At the end of each drone arm something must carry the motor and house its speed controller. Datum: where the rotor's upright axis crosses the arm's axis.

The arm is a 30 mm carbon tube that ends 50 mm inboard; its leads come out of the end. The motor's foot sits 18 mm above the arm's axis, with a 30 mm pilot 2 mm long and four M4 threads on a 30 mm square. Its turning shaft reaches 5 mm below the foot and must touch no lead. Three phase leads enter the motor from below, 34.5 mm to one side of the axis.

The controller, 56 x 32 x 14 mm, comes up from underneath on a removable lid and needs shelter from spray. Folded, the arm stands on end, so stay within 50 mm outboard. Thrust peaks at 77 N, torque at 2.6 N m. 960 a year.

One milled 6061-T6 piece joins a clamp sleeve to a box open at the bottom. The box is 92 x 50 x 36 mm, ends 42 mm outboard, and has 1.5 mm walls and a 2 mm roof. Its pocket corners have a 13 mm radius. That lets a stout cutter reach 34 mm deep at the pocket's ends, and the metal left in the corners holds four M3 threads for the lid. Beside the motor's well, which hangs 5 mm below the roof, only 7 mm is left to each side wall, so a long 6 mm cutter finishes the roof there.

The motor screws go up through the roof from inside. Between them a blind well, 30 mm across and 6 mm deep, centres the pilot and gives the shaft's end 1 mm of room. Its 1 mm floor keeps the leads away.

The sleeve holds 45 mm of tube. A slit and two M3 pinch screws close it, and two rivet holes secure it if the clamp slips. A 25 mm opening leads the wires from tube to box. The phase leads leave by a 12 mm grommet hole in the side and rise outside to the motor.

CAD program (build123d, mm):

```python
"""Motor mount."""

import math
from build123d import *

CLEAR = {3: 3.4, 4: 4.5, 5: 5.5}
PITCH = {3: 0.5, 4: 0.7, 5: 0.8, 9.73: 0.907, 10: 1.5, 28: 3, 38: 4}
EDGE = 0.5  # lead-in chamfers
MOUNT_IN = -50
RIVET_HOLE = 3.3
RIVET_IN = 10
SOCKET_D = 33
MOUNT_OUT, MOUNT_W, MOUNT_H, MOUNT_WALL, MOUNT_ROOF, MOUNT_CORNER, POCKET_CORNER = 42, 50, 36, 1.5, 2, 4, 13
MOUNT_L, MOUNT_MID = MOUNT_OUT - MOUNT_IN, (MOUNT_OUT + MOUNT_IN) / 2
WELL_D, WELL_DEEP, WELL_FLOOR = 33, 6, 1  # a blind well keeps the leads off the shaft's end
SLEEVE_D, SLEEVE_L, SLEEVE_BORE, WIRE_BORE = SOCKET_D, 45, 30.15, 25
SLEEVE_END = MOUNT_IN - SLEEVE_L
LUG_W, LUG_L, LUG_TOP, LUG_BOTTOM, SLIT_W, SLIT_L, SEAT_CORNER = 14, 30, -16, -24, 2.5, 33, 7
PINCH_X, PINCH_Z = (-88, -72), -20
LEAD_X, LEAD_Z, GROMMET_HOLE = 13, -8, 12
COVER_INSET, COVER_THREAD = 3.5, 7
COVER_SCREWS = [(MOUNT_MID + a * (MOUNT_L / 2 - COVER_INSET), b * (MOUNT_W / 2 - COVER_INSET)) for a in (-1, 1) for b in (-1, 1)]
MOTOR_PILOT = 30
MOTOR_SQUARE = 30
MOTOR_SCREWS = [(a * MOTOR_SQUARE / 2, b * MOTOR_SQUARE / 2) for a in (-1, 1) for b in (-1, 1)]
UP = (Align.CENTER, Align.CENTER, Align.MIN)


def polar(r, degrees, across=0):
    a = math.radians(degrees)
    return (r * math.cos(a) - across * math.sin(a), r * math.sin(a) + across * math.cos(a))


def rod(d, start, end, mode=Mode.ADD):
    way = Vector(end) - Vector(start)
    with Locations(Plane(origin=start, z_dir=way)):
        Cylinder(d / 2, way.length, align=UP, mode=mode)


def bore(d, start, end):
    rod(d, start, end, Mode.SUBTRACT)


def tapped(d, at, way, deep):
    """A blind thread, with the tap drill three pitches deeper."""
    at, way = Vector(at), Vector(way)
    bore(d, at, at + way * deep)
    bore(d - PITCH[d], at, at + way * (deep + 3 * PITCH[d]))


def mount_outline(inset=0, corner=MOUNT_CORNER):
    with BuildSketch() as outline:
        with Locations((MOUNT_MID, 0)):
            RectangleRounded(MOUNT_L - 2 * inset, MOUNT_W - 2 * inset, corner)
    return outline.sketch


def sleeve_outline():
    """The clamp sleeve seen from its end: a circle, and two tangents down to the lugs."""
    reach = math.hypot(LUG_W / 2, LUG_BOTTOM)
    touch = polar(SLEEVE_D / 2, math.degrees(math.atan2(LUG_BOTTOM, LUG_W / 2) + math.acos(SLEEVE_D / 2 / reach)))
    with BuildSketch() as outline:
        with BuildLine():
            ThreePointArc(touch, (0, SLEEVE_D / 2), (-touch[0], touch[1]))
            Polyline((-touch[0], touch[1]), (-LUG_W / 2, LUG_BOTTOM), (LUG_W / 2, LUG_BOTTOM), touch)
        make_face()
    return outline.sketch


with BuildPart() as mount:
    with BuildSketch(Plane.YZ.offset(SLEEVE_END)):
        add(sleeve_outline())
    extrude(amount=SLEEVE_L)
    with BuildSketch(Plane.XY.offset(LUG_TOP)):  # seats for the pinch screws
        with Locations(*[(SLEEVE_END, s * (LUG_W + MOUNT_W) / 2) for s in (-1, 1)]):
            RectangleRounded(2 * SLEEVE_L, MOUNT_W, SEAT_CORNER)
    extrude(amount=-MOUNT_H, mode=Mode.SUBTRACT)
    with Locations((SLEEVE_END + LUG_L, 0, -MOUNT_H / 2)):
        Box(SLEEVE_L, MOUNT_W, MOUNT_H, align=(Align.MIN, Align.CENTER, Align.MAX), mode=Mode.SUBTRACT)
    extrude(mount_outline(), amount=MOUNT_H / 2, both=True)
    with BuildSketch(Plane.XY.offset(-MOUNT_H / 2)):
        add(mount_outline(MOUNT_WALL, POCKET_CORNER))
    extrude(amount=MOUNT_H - MOUNT_ROOF, mode=Mode.SUBTRACT)
    rod(WELL_D, (0, 0, MOUNT_H / 2), (0, 0, MOUNT_H / 2 - WELL_DEEP - WELL_FLOOR))
    bore(SLEEVE_BORE, (SLEEVE_END, 0, 0), (MOUNT_IN, 0, 0))
    with Locations(Plane.YZ.offset(SLEEVE_END)):
        Cone(SLEEVE_BORE / 2 + EDGE, SLEEVE_BORE / 2, EDGE, align=UP, mode=Mode.SUBTRACT)
    bore(WIRE_BORE, (MOUNT_IN, 0, 0), (MOUNT_IN + POCKET_CORNER, 0, 0))
    with BuildSketch(Plane.XY.offset(LUG_BOTTOM)):
        with Locations((SLEEVE_END, 0)):
            SlotOverall(2 * SLIT_L, SLIT_W)
    extrude(amount=-LUG_BOTTOM, mode=Mode.SUBTRACT)
    for x in PINCH_X:
        bore(CLEAR[3], (x, 0, PINCH_Z), (x, LUG_W / 2, PINCH_Z))
        bore(3, (x, 0, PINCH_Z), (x, -LUG_W / 2, PINCH_Z))
    bore(RIVET_HOLE, (MOUNT_IN - RIVET_IN, -SLEEVE_D, 0), (MOUNT_IN - RIVET_IN, SLEEVE_D, 0))
    bore(GROMMET_HOLE, (LEAD_X, 0, LEAD_Z), (LEAD_X, MOUNT_W, LEAD_Z))
    bore(MOTOR_PILOT, (0, 0, MOUNT_H / 2 - WELL_DEEP), (0, 0, MOUNT_H))
    for x, y in MOTOR_SCREWS:
        bore(CLEAR[4], (x, y, 0), (x, y, MOUNT_H))
    for x, y in COVER_SCREWS:
        tapped(3, (x, y, -MOUNT_H / 2), (0, 0, 1), COVER_THREAD)

result = mount.part
```
